Cut ingredients wait in this container until a cradle tips it 135° over a wok; the attendant then slides it off to wash and refill it. The cradle is a flat plate with four headed studs at x ±55, y ±38.5 mm from the container's centre, their shanks 5 mm and heads 11 mm across, with 1.9 mm free under the heads, and a fifth such stud at x −83, y 0 as end stop, whose head reaches to x −77.2. The next container begins at x 90 and slides off first, the same way. It should hold at least 1.4 l and up to 1.6 kg, touch food safely and stand hot washing, and 200 are needed a year.

The box must empty fully when tipped, hang safely upside down and come off without tools.

I mould it in PP, which is food safe and stands hot water. Walls and floor are 1.6 mm thick. The inside edge between them is rounded to a 3 mm radius: a sharp one would hold scraps of food and be a notch where the box may crack. Outside, that edge stays square for the foot and the end stop, so the plastic is about 3 mm thick across it and may sink a little there, which does no harm.

It measures 178 × 88 mm at the mouth, 141 mm high, and holds about 1.6 l. All walls flare by 5°. Tipped by 135°, the lower wall then falls at 50°, so food slides out. The same flare releases the mould.

A foot 1.6 mm thick stands out 4 mm along each long side. It slides under the stud heads with 0.3 mm to spare in height and at each side, and the heads overlap it by 2.7 mm. Full and tipped, the box hangs on it with less than 20 N.

The foot lies in the shadow of the flared walls, so the mould needs a slide over each edge. Four shallow ribs, 0.5 mm high, run up each long side.

The model, in CadQuery:

```python
"""Tall box."""

from math import radians, tan
import cadquery as cq

BOX_WIDE, BOX_FOOT, BOX_WALL, BOX_TAPER = 88, 4, 1.6, 5
BOX_ROUND = 3  # inside, between floor and walls: no corner for scraps, no notch
TALL_BOX = (178, 141)
BOX_RIBS, BOX_RIB = (-18, -6, 6, 18), (0.8, 3.4, 0.5)  # on the tall box: places; width below and above, height


def oblong(length, width, r):
    return cq.Sketch().rect(length, width).vertices().fillet(r)


def box_foot(size):
    """Half the length and half the width of a box at its bottom."""
    length, high = size
    return length / 2 - high * tan(radians(BOX_TAPER)), BOX_WIDE / 2 - TALL_BOX[1] * tan(radians(BOX_TAPER))


def box_body(size, wall):
    (x, y), high = box_foot(size), size[1]
    grow = high * tan(radians(BOX_TAPER)) - wall
    return (
        cq.Workplane("XY", origin=(0, 0, high))
        .workplane(invert=True)
        .placeSketch(oblong(2 * (x + grow), 2 * (y + grow), 19 - wall))
        .extrude(high - wall, taper=BOX_TAPER)
    )


def ingredient_box(size, ribs=()):
    """Its foot slides under the heads of the cradle's studs."""
    x, y = box_foot(size)
    foot = cq.Workplane("XY").placeSketch(oblong(2 * x, 2 * (y + BOX_FOOT), 4)).extrude(BOX_WALL)
    box = box_body(size, 0).union(foot)
    below, above, height = BOX_RIB
    for at in ribs:
        rib = (
            cq.Workplane("XY", origin=(at, 0, 0))
            .rect(below, 2 * (y + height))
            .workplane(offset=size[1])
            .rect(above, BOX_WIDE + 2 * height)
            .loft()
        )
        box = box.union(rib)
    inside = box_body(size, BOX_WALL).faces("<Z").edges().fillet(BOX_ROUND)
    return box.cut(inside)


result = ingredient_box(TALL_BOX, BOX_RIBS)
```
